Between a robot's elbow and its wrist fork, this piece carries the forearm on the turning case of a reducer; 300 are needed a year, and coolant mist reaches it. Measured along the roll axis from the front face of the reducer's flange, that flange (270 across, 27 thick) lies behind, the reducer's 224 mm body runs 78 ahead, the elbow's fixed collar, 300 across, ends 48 behind, and the fork's rear face, 294 across, lies 53 ahead. Eighteen M10 screws on a 248 circle clamp flange, this piece and fork together with 38 kN each, against 4.5 kN m of twist and 9.4 kN m of tilt; each joint is clocked by a 10 mm pin on the same circle.

Everything on the forearm loads the elbow and shoulder drives, so this is a casting in aluminium A356: about 5 kg, where iron would weigh about 13. It is turned, drilled and painted.

Ahead of the flange a 53 mm land fills the space between the body's 224 pilot and the outside. The screw heads bear on the reducer's steel flange, so the aluminium sees only spread pressure: 18 x 38 kN over the flange's 15,400 mm² is 44 N/mm². Friction holds 18 x 38 x 0.15 x 0.124 = 12.7 kN m, against 4.5.

Behind the land a thin skirt, 276 inside, covers the flange with 3 mm to spare all round. It ends 3 mm short of the fixed collar, so the two never rub. The outside tapers from 298 to 294 to carry the line from collar to fork.

The part in FreeCAD (millimetres):

```python
"""Forearm tube. z runs forward along the roll axis from the skirt's rear end; the front face of the reducer's flange lies at z = 45."""

import math
import FreeCAD as App
import Part
from FreeCAD import Vector

LEAD_IN = 1  # chamfer at the mouth of a seat


def polar(r, angle):
    return r * math.cos(math.radians(angle)), r * math.sin(math.radians(angle))


def ring_of(r, count):
    return [polar(r, k * 360 / count) for k in range(count)]


def turned(profile):
    """A profile (radius, height), revolved about z."""
    points = [Vector(r, 0, z) for r, z in profile]
    face = Part.Face(Part.makePolygon(points + points[:1]))
    return face.revolve(Vector(0, 0, 0), Vector(0, 0, 1), 360)


CLEARANCE = {10: 11}
DRILL_POINT = 118
REDUCER_4 = {"body": (112, 13, 135), "flange": (135, 30, 57), "ring": (10, ring_of(124, 18))}
DOWEL_D, DOWEL_LENGTH = 10, 24
CASE_DOWELS = {4: polar(124, 90)}  # between two screws


def dowel_hole(at, z, way):
    """A reamed blind hole from height z, going up (way = 1) or down (way = -1)."""
    r, drill = DOWEL_D / 2, (DOWEL_D - 0.15) / 2
    depth = DOWEL_LENGTH / 2 + 1
    tip = depth + drill / math.tan(math.radians(DRILL_POINT / 2))
    profile = [(0, -0.5), (r, -0.5), (r, depth), (drill, depth), (0, tip)]
    return turned([(x, z + way * h) for x, h in profile]).translated(Vector(*at, 0))


CARRIER_4_FACE = 315
TUBE_START, TUBE_END, TUBE_RADII = 327, 425, (149, 147)
TUBE_LENGTH, TUBE_SEAT = TUBE_END - TUBE_START, CARRIER_4_FACE + REDUCER_4["flange"][2] - TUBE_START
FLANGE_R, BODY_R = REDUCER_4["flange"][0], REDUCER_4["body"][0]
TUBE_INSIDE = [(FLANGE_R + 4, 0), (FLANGE_R + 3, LEAD_IN), (FLANGE_R + 3, TUBE_SEAT), (BODY_R + LEAD_IN, TUBE_SEAT),
               (BODY_R, TUBE_SEAT + LEAD_IN), (BODY_R, TUBE_LENGTH)]

tube = turned([*TUBE_INSIDE, (TUBE_RADII[1], TUBE_LENGTH), (TUBE_RADII[0], 0)])

# case screws
size, points = REDUCER_4["ring"]
cuts = [Part.makeCylinder(CLEARANCE[size] / 2, TUBE_LENGTH - TUBE_SEAT + 1.5, Vector(x, y, TUBE_SEAT - 1)) for x, y in points]

# dowels, from the front end and from the seat
cuts.append(dowel_hole(CASE_DOWELS[4], TUBE_LENGTH, -1))
cuts.append(dowel_hole(CASE_DOWELS[4], TUBE_SEAT, 1))

result = tube.cut(cuts)
Part.show(result)
```
